Job: take the push of a pallet truck's lift cylinder into the fork frame. x from the truck's centre, y backward from the chassis's rear wall; with the forks down, the cylinder's top seat meets your underside 645 mm above the floor.

The cylinder's axis is at (0, 5). It ends in a ball seat 30 mm across, which must lie flat against the part. A screw with a 16 mm shank passes down through the part into the rod; it only keeps the rod captive and mustn't be squeezed sideways.

The fork frame offers two cheeks, inner faces at x ±105, and a heel plate with its front face at y 52.06.

Ahead of y = 0 you're inside a well in the chassis, 88 mm wide and reaching to y -40. Everything rises 120 mm. Normal push is 16 kN; the relief valve allows 20.7 kN. One per truck, 300 a year.

I check it at the relief valve's 20.7 kN, and as if only the two cheeks held it. Then the bending moment is 20.7 x 0.21/4 = 1.09 kN m. Through the screw hole the plate is 78 - 18 = 60 mm deep from front to back. At 25.4 mm thick that gives 168 MPa, under half of S355's yield, and the weld to the heel plate lowers it further.

So it is one flame-cut plate of 25.4 mm, welded on three sides. No ribs are needed.

The plan follows its surroundings. The rear part fills the 210 mm between the cheeks and stops at y 12, behind the wall. A nose 72 mm wide enters the well with 8 mm each side and reaches y -26, so that steel covers the whole ball seat. Its front corners are cut off.

The hole is 18 mm for the 16 mm shank. That 1 mm all round lets the ball seat settle.

CAD program (CadQuery, mm):

```python
"""Lift head."""

import cadquery as cq

T8 = 7.94
T25 = 25.4
LENGTH = 1712
NOSE_Y = -432
FORK_L = 1220
FORK_W = 170
FORK_SPAN = 550
FORK_X = (FORK_SPAN - FORK_W) / 2
TIP_Y = NOSE_Y + LENGTH
HEEL_Y = TIP_Y - FORK_L
HEEL_FACE = HEEL_Y - T8
RAM_Y = 5


def mirrored(half):
    """The points of one half, then those of the other in reverse."""
    return [*half, *[(-x, y) for x, y in reversed(half) if x]]


CHEEK_X = FORK_X - FORK_W / 2

head = (
    cq.Workplane("XY")
    .polyline(mirrored([(CHEEK_X, HEEL_FACE), (CHEEK_X, 12), (36, 12), (36, -12), (20, -26)]))
    .close()
    .moveTo(0, RAM_Y)
    .circle(18 / 2)
    .extrude(T25)
)

result = head
```
